Users set the drip rate of an air-line oiler with this small knob, between finger and thumb, often with oily hands. It drives a brass needle whose knurled end is 3.2 mm across and stands 7.7 mm above the top of a clear dome when shut. The needle rises 0.5 mm per turn and has stops three turns apart. The dome's neck, 9.9 mm across, must not be rubbed in any position. Torque is only the friction of one small O-ring, plus whatever the user adds at the stops. The knob stays on for life. Indoors, 5 to 50 °C. Quantity: 200,000 a year.

Torque is low and the knob never comes off, so a moulded ABS cap pressed on the knurl is the cheapest answer. Its hole is 3.16 mm for the 3.2 mm needle, and the knurl bites into the plastic. The hole is 7.2 mm deep. With the needle's end at the bottom, the knob clears the dome by 0.5 mm when shut and by more once opened.

Oily fingers call for grip: 40 fine ribs stand about 0.4 mm proud, 12.5 mm over all. The knob is 10.2 mm tall, so fingertips hold it above the dome. The lower edge is chamfered.

A ring-shaped recess from below leaves a hub with 1.6 mm of wall round the needle and an outer wall of about 1.4 mm, 0.85 mm at the chamfered rim, so the hub can give a little in the press fit. The top stays about 5 mm solid, so sink marks there must be watched in moulding.

CAD program (build123d, mm):

```python
"""Oil knob. Its lower face is at z = 0, which is 0.5 mm above the dome's top when shut.
NEEDLE_TOP and CAP_Z count from the dome's seat, 19.3 mm below the dome's top."""

from build123d import *

NEEDLE_KNURL = 3.2
NEEDLE_TOP = 27
CAP_D, CAP_Z, CAP_H, CAP_CHAMFER, CAP_RIBS = 12.5, 19.8, 10.2, 1.4, 40
TIGHT = 0.04  # interference of press fits
CUT = Mode.SUBTRACT


def spin(*corners, on=Plane.XY, mode=Mode.ADD):
    """Revolves an outline of (diameter, height) or (diameter, height, corner radius) about the plane's normal."""
    with BuildSketch(Plane(on.origin, x_dir=on.x_dir, z_dir=-on.y_dir)) as outline:
        Polygon(*[(c[0] / 2, c[1]) for c in corners], align=None)
        for d, z, radius in (c for c in corners if len(c) == 3):
            fillet(outline.vertices().sort_by_distance((d / 2, z, 0))[0], radius)
    revolve(outline.sketch, Axis(on.origin, on.z_dir), mode=mode)


def rod(d, z0, z1, at=(0, 0), on=Plane.XY, taper=0, mode=Mode.ADD):
    """A round of diameter d at height z0 that runs to z1, narrowing by the taper."""
    with BuildSketch(on.offset(z0)) as circle:
        with Locations(at):
            Circle(d / 2)
    extrude(circle.sketch, z1 - z0, taper=taper, mode=mode)


def bore(*sizes, **place):
    rod(*sizes, **place, mode=CUT)


with BuildPart() as knob:
    spin((0, 0), (CAP_D - 1.8, 0), (CAP_D - 0.8, CAP_CHAMFER), (CAP_D - 1, CAP_H, 0.5), (0, CAP_H))
    with BuildSketch(Plane.XY.offset(CAP_CHAMFER)):
        with PolarLocations(CAP_D / 2 - 0.45, CAP_RIBS):
            Rectangle(0.9, 0.55)
    extrude(amount=CAP_H - CAP_CHAMFER - 0.5, taper=0.6)
    depth = NEEDLE_TOP - CAP_Z
    bore(NEEDLE_KNURL - TIGHT, 0, depth)
    spin((2 * NEEDLE_KNURL, 0), (CAP_D - 3.5, 0), (CAP_D - 3.7, depth - 2), (2 * NEEDLE_KNURL + 0.2, depth - 2), mode=CUT)  # cored round its hub

result = knob.part
```
